We need the frame of a tiny finger that hangs in 37 °C culture medium and is pulled by two living muscles, one on each face. Heights are from the finger's pivot, depths from the middle.

- Pivot: a 0.3 mm pin, 4.2 long, with a 90° sunk head of 0.7 at the front. The finger's hub on it is 1.2 in diameter and 2.5 long; the finger turns 85° each way and rises no higher than the hub.
- Top, at 18: a holder's shoulders rest here. Its tongue, 2.5 deep, 1.2 high and 0.7 thick, reaches down into the frame.
- At 16.0, a peg of 0.3 × 0.25 enters from each face, on the middle.
- Flat conductors, 0.1 thick, lie on both faces. Hanging anchors swing to within 0.6 of the mid-plane and must not touch them.

The muscles press the pivot upward with 14 mN. Allow 0.2 N sideways at the pivot for careless handling. Nothing may leach. 30 a year.

The room between the hanging anchors sets the thickness. At 0.7 mm, with 0.1 of conductor on each face, 0.15 stays free.

A ladder does the rest. Two rails, each 0.7 × 0.7, stand 2.8 apart, which gives both hub and tongue 0.3 of play. A web from 1.6 to 5.2 ties them and clears the hub by 1.0. A bar from 15.4 to 16.6 carries a 0.6 hole for the pegs and leaves the slot above it open for the tongue.

14 mN is nothing here; handling governs. 0.2 N at the pivot bends the two rails at the bar with 0.2 × 15.4 / 0.114 = 27 MPa.

It is printed in resin, lying flat, so no support stands in window or fork, and sealed with lacquer. The eyes are 1.2 in diameter. Their bores are drawn at 0.38 and drilled to 0.4, with a countersink in front for the pin's head. They are drilled before the lacquer goes on, as a later cut would lay resin bare to the medium; the 0.3 pin leaves the lacquer 0.05 a side.

The part in build123d (millimetres):

```python
"""Spine. A ladder of two rails, a web and a top bar; it ends in the fork with its two eyes."""

from build123d import *

SPINE_H, SPINE_T, EYE_D = 18, 0.7, 1.2
DEPTH, RAIL = 4.2, 0.7  # of the whole skeleton, and of its front and its rear rail
GAP = DEPTH - 2 * RAIL
WEB_FROM, WEB_TO = 1.6, 5.2  # the web between the rails
TONGUE_H, BAR_H, GLUE_PLAY = 1.2, 1.2, 0.2  # the stem's tongue between the rails, the top bar under it, and the play of bonded seats
BAR_Z = SPINE_H - TONGUE_H - GLUE_PLAY - BAR_H / 2
EDGE_R = 0.1
PIVOT_HEAD = 0.7
BORE, DRILL_STOCK = 0.4, 0.02  # of hub and eyes: drawn that much small, they print 0.1 smaller still, and are opened with a 0.4 drill
PEG_HOLE = 0.6

with BuildPart() as spine:
    with BuildSketch():
        RectangleRounded(SPINE_T, DEPTH, EDGE_R)
    extrude(amount=SPINE_H)
    with BuildSketch(Plane.XZ):
        Circle(EYE_D / 2)
    extrude(amount=DEPTH / 2, both=True)
    with BuildSketch(Plane.YZ):
        for low, high in ((-EYE_D, WEB_FROM), (WEB_TO, BAR_Z - BAR_H / 2), (BAR_Z + BAR_H / 2, SPINE_H + TONGUE_H)):
            with Locations((0, (low + high) / 2)):
                RectangleRounded(GAP, high - low, EDGE_R)
        with Locations((0, BAR_Z)):
            Circle(PEG_HOLE / 2)
    extrude(amount=EYE_D, both=True, mode=Mode.SUBTRACT)
    with Locations(Plane.XZ.offset(DEPTH / 2)):
        CounterSinkHole((BORE - DRILL_STOCK) / 2, PIVOT_HEAD / 2, DEPTH, 90)

result = spine.part
```
